Small gear on the output of a prosthetic hand's gear cartridge.
- It drives a steel wheel of 42 teeth, module 0.6, 20° pressure angle, no profile shift. The centres are 16.8 mm apart and the reduction is 3:1.
- Along the shaft, from the face of the bearing's flange: the wheel's teeth span 0.15 to 3.65 mm. A retaining clip sits from 3.6 mm on.
- The shaft is 3.97 mm across, with two flats 3.3 mm apart from 0.05 mm outward.
- Torque: up to 1.07 N m, where a safety clutch slips; either direction.
- Greased, inside the hand's skin.
- One per hand of this build, 1,000 hands a year.

A 3:1 reduction from 42 teeth leaves 14. At module 0.6 that makes a gear 9.6 mm across the tips.

The tooth force at clutch slip is 3.2 N m at the wheel / 12.6 mm = 254 N. With a width of 3.5 mm, which fills the space up to the clip, the tooth roots see about 254 / (3.5 × 0.6 × 0.276) = 440 MPa. That is too much for soft steel, so I use 16MnCr5 with a 0.2 mm case at 58 HRC over a tough core.

The blank is turned, the bore broached and the teeth hobbed before hardening. The bore copies the shaft's two flats with 0.06 mm of play, which leaves room for distortion, because it is not ground afterwards. Under the tooth roots 1.4 mm of rim remains round the bore. The pinion needs no hub or screw: the flats carry the torque and the clip keeps it on.

The part in CadQuery (millimetres):

```python
"""Drive pinion. z = 0 is its inner face, 0.05 mm outward from the face of the bearing's flange; z runs outward along the shaft."""

import math
import cadquery as cq

GROUND_PLAY = 0.03
PIN_D = 4


def polar(radius, angle):
    return radius * math.cos(math.radians(angle)), radius * math.sin(math.radians(angle))


PINION_GEAR = (0.6, 14, 0)
BACKLASH = 0.04
HARDENED_PLAY = 0.06  # in bores that are broached and then hardened
PINION_FLATS = 3.3


def tip_diameter(gear):
    module, teeth, shift = gear
    return module * (teeth + 2 + 2 * shift)


PINION_W = 3.5
OUTPUT_D = PIN_D - GROUND_PLAY


def toothed(gear, backlash):
    """An involute spur gear of 20 degrees, with a tooth on +x."""
    module, teeth, shift = gear
    base = module * teeth / 2 * math.cos(math.radians(20))
    tip, root = tip_diameter(gear) / 2, module * (teeth - 2.5 + 2 * shift) / 2
    radii = [base + (tip - base) * share for share in (0, 0.06, 0.22, 0.55, 1)]
    foot, pitch = half_tooth(gear, backlash, base), 360 / teeth
    outline = cq.Workplane("XY").moveTo(*polar(base, -foot))
    for k in range(teeth):
        at = pitch * k
        rise = [polar(r, at - half_tooth(gear, backlash, r)) for r in radii]
        fall = [polar(r, at + half_tooth(gear, backlash, r)) for r in reversed(radii)]
        floor = [polar(root, at + angle) for angle in (foot, pitch / 2, pitch - foot)]
        outline = (
            outline
            .threePointArc(rise[1], rise[2])
            .threePointArc(rise[3], rise[4])
            .threePointArc(polar(tip, at), fall[0])
            .threePointArc(fall[1], fall[2])
            .threePointArc(fall[3], fall[4])
            .lineTo(*floor[0])
            .threePointArc(floor[1], floor[2])
        )
        if k < teeth - 1:
            outline = outline.lineTo(*polar(base, at + pitch - foot))
    return outline.close()


def half_tooth(gear, backlash, radius):
    """Half the angle that a tooth takes up at a radius."""
    module, teeth, shift = gear
    normal, involute = math.radians(20), lambda a: math.tan(a) - a
    here = math.acos(min(module * teeth / 2 * math.cos(normal) / radius, 1))
    return math.degrees((math.pi / 2 + 2 * shift * math.tan(normal) - backlash / module) / teeth + involute(normal) - involute(here))


def two_flats(d, across, length):
    flats = cq.Workplane("XY").box(2 * d, across, length, centered=(True, True, False))
    return cq.Workplane("XY").circle(d / 2).extrude(length).intersect(flats)


pinion_bore = two_flats(OUTPUT_D + HARDENED_PLAY, PINION_FLATS + HARDENED_PLAY, PINION_W)

result = toothed(PINION_GEAR, BACKLASH).extrude(PINION_W).cut(pinion_bore)
```
